Inside a robot's hollow gesturing arm, one piece must spread the force of the four M4 screws that clamp the arm to its shaft's 44 mm flange, and hold an LED strip, 180 × 10 × 2 mm, behind the light window further down. The datum is the shaft axis on the outer face of a nylon pad, 64 mm square: the screws lie on a 32 mm circle, a lamp lead with a plug 5.3 mm across comes through the middle in a grommet for a 9 mm hole, two ribs 56 mm apart run down beside the pad, the arm's floor stands up to 25 mm above the pad from 76 mm down, a cross-rib at 150 mm reaches 31 mm, and the outer skin's inside is 49 to 57 mm up. The worst pull is 100 N outward at the tip, 434 mm below the axis; 240 pieces are needed a year.

The clamp needs a stiff plate at the axis, and the light needs a long, thin carrier at another height. One strip of 1.9 mm aluminium 5052, laser-cut and bent twice, does both, adds little to the arm's mass and needs no tool.

The head is a 52 mm disc, inside the pad. The pull tilts the arm about the upper edge of the 44 mm shaft flange, 22 mm above the axis, and makes 100 N × 456 mm = 46 N·m there. It loads the two far screws with about 620 N each, which the disc spreads over the nylon.

A 22 mm tail runs between the ribs. It steps up 42 mm below the axis, beyond the pad, and carries the strip on a face 34 mm high. Its underside, at 32.1 mm, passes over the cross-rib, and 13 mm or more remain between the LEDs and the skin for the light to spread. Over the rib only 1.1 mm remains, and a bend 1° out takes almost 2 mm there: after bending, each tail is checked 150 mm down and trued by hand until its underside stands 32 ± 0.5 mm above the head's. The tail ends about 240 mm down, enough for the 180 mm strip.

The model, in FreeCAD:

```python
"""Arm spine."""

import math
import FreeCAD as App
import Part
from FreeCAD import Vector

ARM_PCD = 32
T19 = 1.9
CLEAR = {2.5: 2.9, 3: 3.4, 4: 4.5, 5: 5.5, 6: 6.6, 8: 9}  # ISO 273 clearance holes
SPINE_W, SPINE_STEP, SPINE_RISE, SPINE_TAIL, SPINE_HOLE = 22, 42, 34, 200, 9


def sin(degrees):
    return math.sin(math.radians(degrees))


def cos(degrees):
    return math.cos(math.radians(degrees))


def bolt_circle(d, start=45):
    return [(d / 2 * cos(start + a), d / 2 * sin(start + a)) for a in range(0, 360, 90)]


ARM_SCREWS = bolt_circle(ARM_PCD)


def side(out, z):
    """A point on the strip's side, so far out along the arm (-Y) and so high."""
    return Vector(-SPINE_W / 2, -out, z)


def line(a, b):
    return Part.LineSegment(side(*a), side(*b)).toShape()


def bend(centre, r, start):
    """A quarter circle in the side view, from the start angle on."""
    points = [side(centre[0] + r * cos(a), centre[1] + r * sin(a)) for a in (start, start + 45, start + 90)]
    return Part.Arc(*points).toShape()


def arm_spine():
    """Clamps hub and inner arm shell to the shaft, and steps out to carry the light strip down the arm."""
    t = T19
    end = SPINE_STEP - t + SPINE_TAIL
    low = (SPINE_STEP - 2 * t, 2 * t)  # bend centres; the inside radius is the thickness
    high = (SPINE_STEP + t, SPINE_RISE - 2 * t)

    profile = Part.Wire([
        line((0, 0), (low[0], 0)),
        bend(low, 2 * t, 270),
        line((SPINE_STEP, low[1]), (SPINE_STEP, high[1])),
        bend(high, t, 90),
        line((high[0], SPINE_RISE - t), (end, SPINE_RISE - t)),
        line((end, SPINE_RISE - t), (end, SPINE_RISE)),
        line((end, SPINE_RISE), (high[0], SPINE_RISE)),
        bend(high, 2 * t, 90),
        line((SPINE_STEP - t, high[1]), (SPINE_STEP - t, low[1])),
        bend(low, t, 270),
        line((low[0], t), (0, t)),
        line((0, t), (0, 0)),
    ])
    strip = Part.Face(profile).extrude(Vector(SPINE_W, 0, 0))
    corners = [e for e in strip.Edges
               if abs(e.CenterOfMass.y + end) < 0.01 and e.BoundBox.ZLength > t / 2]
    strip = strip.makeFillet(5, corners)

    body = Part.makeCylinder(ARM_PCD / 2 + 10, t).fuse(strip).removeSplitter()
    holes = [Part.makeCylinder(SPINE_HOLE / 2, t + 2, Vector(0, 0, -1))]
    holes += [Part.makeCylinder(CLEAR[4] / 2, t + 2, Vector(x, y, -1)) for x, y in ARM_SCREWS]
    return body.cut(holes)


result = arm_spine()
Part.show(result)
```
